Two service openings in a robot arm, each Ø164 in a cast barrel's end, need a lid that a fitter can take off to reach the motor or the link bolts. The lid lies in a round recess Ø194.4 and 4 mm deep, on three M4 threads at 89 mm radius, 120° apart, and neither it nor its button heads (Ø7.6, 2.2 mm high) may stand above the rim. It carries no load beyond a knock or a leaning hand, works indoors in view of the customer, and is needed 1,000 times a year.

The heads must sink below the rim, so the lid needs thickness at the screws. A 4 mm aluminium disc fills the recess flush and weighs about 0.3 kg; steel would weigh almost three times that on a moving arm. Sheet 5052 is laser cut, needs no tool and takes paint well.

The disc is Ø192, which leaves a 1.2 mm gap all round for paint and for the casting's tolerance. At each screw a slot 10 mm wide, open at the rim, is milled down to a 1.6 mm floor. The 2.2 mm head then ends 0.2 mm below the face. An open slot lets the cutter run in from the edge. The disc overlaps the ledge round the Ø164 opening by 14 mm.

The part in build123d (millimetres):

```python
"""Large cover."""

import math
from typing import NamedTuple
from build123d import *

CLEAR = {3: 3.4, 4: 4.5, 5: 5.5, 6: 6.6, 8: 9}
COVER_T = 4
COVER_NOTCH = 10
LARGE_COVER_R = 96
COVER_SCREW_IN = 7
UP = (Align.CENTER, Align.CENTER, Align.MIN)


def polar(r, angle):
    return r * math.cos(math.radians(angle)), r * math.sin(math.radians(angle))


def ring(pcd, count, start=0):
    return [polar(pcd / 2, start + 360 * k / count) for k in range(count)]


def outline(points):
    """A face through corners (x, y) or (x, y, radius)."""
    stops = []
    for before, here, after in zip(points[-1:] + points[:-1], points, points[1:] + points[:1]):
        p = Vector(*here[:2])
        if len(here) == 2 or not here[2]:
            stops.append([p])
            continue
        a, b = (Vector(*before[:2]) - p).normalized(), (Vector(*after[:2]) - p).normalized()
        half = math.radians(a.get_angle(b)) / 2
        stops.append([p + a * (here[2] / math.tan(half)), p + (a + b).normalized() * (here[2] / math.sin(half) - here[2]), p + b * (here[2] / math.tan(half))])
    edges = []
    for here, after in zip(stops, stops[1:] + stops[:1]):
        if len(here) == 3:
            edges.append(Edge.make_three_point_arc(*here))
        if (after[0] - here[-1]).length > 1e-6:
            edges.append(Edge.make_line(here[-1], after[0]))
    face = Face(Wire(edges))
    return face if face.normal_at().Z > 0 else -face


def panel(x0, x1, y0, y1, r=0):
    return outline([(x0, y0, r), (x1, y0, r), (x1, y1, r), (x0, y1, r)])


def prism(face, at, high):
    return Solid.extrude(at * face, at.z_dir * high)


class Pocket(NamedTuple):
    """A pocket whose floor is the plane."""
    name: str
    at: Plane
    shape: Face
    high: float
    tool: float = 20

    def solids(self):
        return [prism(self.shape, self.at, self.high)]


def machine(cuts):
    """Takes each machined feature out of the part being built."""
    for cut in cuts:
        add(cut.solids(), mode=Mode.SUBTRACT)


def cover_screws(r):
    return ring(2 * (r - COVER_SCREW_IN), 3, 90)


def round_cover_cuts(r):
    notch = panel(r - COVER_SCREW_IN - COVER_NOTCH / 2, r + 8, -COVER_NOTCH / 2, COVER_NOTCH / 2, COVER_NOTCH / 2)
    return [Pocket("screw recess", Plane.XY.offset(COVER_FLOOR), Rot(0, 0, a) * notch, COVER_T - COVER_FLOOR, 8) for a in (90, 210, 330)]


COVER_FLOOR = 1.6
r = LARGE_COVER_R

with BuildPart() as disc:
    Cylinder(r, COVER_T, align=UP)
    with Locations(*cover_screws(r)):
        Hole(CLEAR[4] / 2)
    machine(round_cover_cuts(r))

result = disc.part
```
